A 370 W motor drives a vacuum pump at 1,400 rpm through a rubber spider held between two coupling halves. This is the half, used on both shafts: 6,000 a year.

- Shaft: 14 mm, with a 5 mm key standing 2 mm proud, about 3.5 to 19.5 mm behind the half's driving face. The motor's shaft runs 3.6 mm past that face. The pump's shaft ends level with it, and widens at a shoulder 23 mm behind it, where the half must end.
- Torque: 2.5 Nm.
- Spider: 9.5 mm thick, six arms 7 mm wide at 60°, between diameters of 23.4 and 47.4 mm. The two halves use alternate gaps between its arms.
- The two driving faces stand 10.7 mm apart, so the spider floats and no thrust reaches the pump. The halves must never touch.
- The half must not creep along its shaft, and is locked from the side.
- Room: 60 mm across, 26 mm behind the driving face.

Jaws, bore and keyway all run along the shaft, so a press can form them in one stroke. That suits sintered steel at 6,000 a year. Afterwards the bore is reamed, and the M5 cross hole drilled and tapped.

Three jaws at 120° fill every second gap between the spider's arms, and the facing half fills the others. They lie between diameters of 24 and 48 mm. At 18 mm mean radius each carries 2.5 Nm / 0.018 m / 3 = 46 N, about 0.5 MPa on the rubber. The jaws are 9.5 mm long in a gap of 10.7, so their tips stay 1.2 mm clear of the other half.

The jaws stand on a disc 8 mm thick. Behind it the boss narrows to 30 mm, which still leaves 5.7 mm over the keyway for the set screw's thread. The screw sits 8 mm from the boss's end and presses on the key, so it does not mark the shaft.

The part in CadQuery (millimetres):

```python
"""Coupling half. z runs along the shaft from the boss's end; the driving face is at z = 23, and the jaws point up."""

from math import asin, cos, degrees, radians, sin
import cadquery as cq


def polar(r, angle):
    return (r * cos(radians(angle)), r * sin(radians(angle)))


HUB_D = 48
BOSS_D = 30
BOSS_L = 15
HUB_L = 23
JAW_L = 9.5
JAW_IN = 24
ARM_W = 7
DRIVE_D = 14
KEY_W = 5
KEY_HIGH = 2.3
SET_SCREW_Z = 8


def jaw(angle):
    # The spider arms run at 30 degrees to either side of the jaw
    inner = 30 - degrees(asin(ARM_W / JAW_IN))
    outer = 30 - degrees(asin(ARM_W / HUB_D))
    return (
        cq.Workplane("XY", origin=(0, 0, HUB_L))
        .moveTo(*polar(JAW_IN / 2, -inner))
        .lineTo(*polar(HUB_D / 2, -outer))
        .threePointArc((HUB_D / 2, 0), polar(HUB_D / 2, outer))
        .lineTo(*polar(JAW_IN / 2, inner))
        .threePointArc((JAW_IN / 2, 0), polar(JAW_IN / 2, -inner))
        .close()
        .extrude(JAW_L)
        .rotate((0, 0, 0), (0, 0, 1), angle)
    )


hub = (
    cq.Workplane("XY")
    .circle(BOSS_D / 2)
    .extrude(BOSS_L)
    .union(cq.Workplane("XY", origin=(0, 0, BOSS_L)).circle(HUB_D / 2).extrude(HUB_L - BOSS_L))
)
for angle in (0, 120, 240):
    hub = hub.union(jaw(angle))

keyed_bore = (
    cq.Workplane("XY")
    .circle(DRIVE_D / 2)
    .extrude(HUB_L)
    .union(
        cq.Workplane("XY").box(
            DRIVE_D / 2 + KEY_HIGH, KEY_W, HUB_L, centered=(False, True, False)
        )
    )
)
set_screw = cq.Workplane("YZ", origin=(0, 0, SET_SCREW_Z)).circle(5 / 2).extrude(BOSS_D / 2)

result = hub.cut(keyed_bore).cut(set_screw)
```
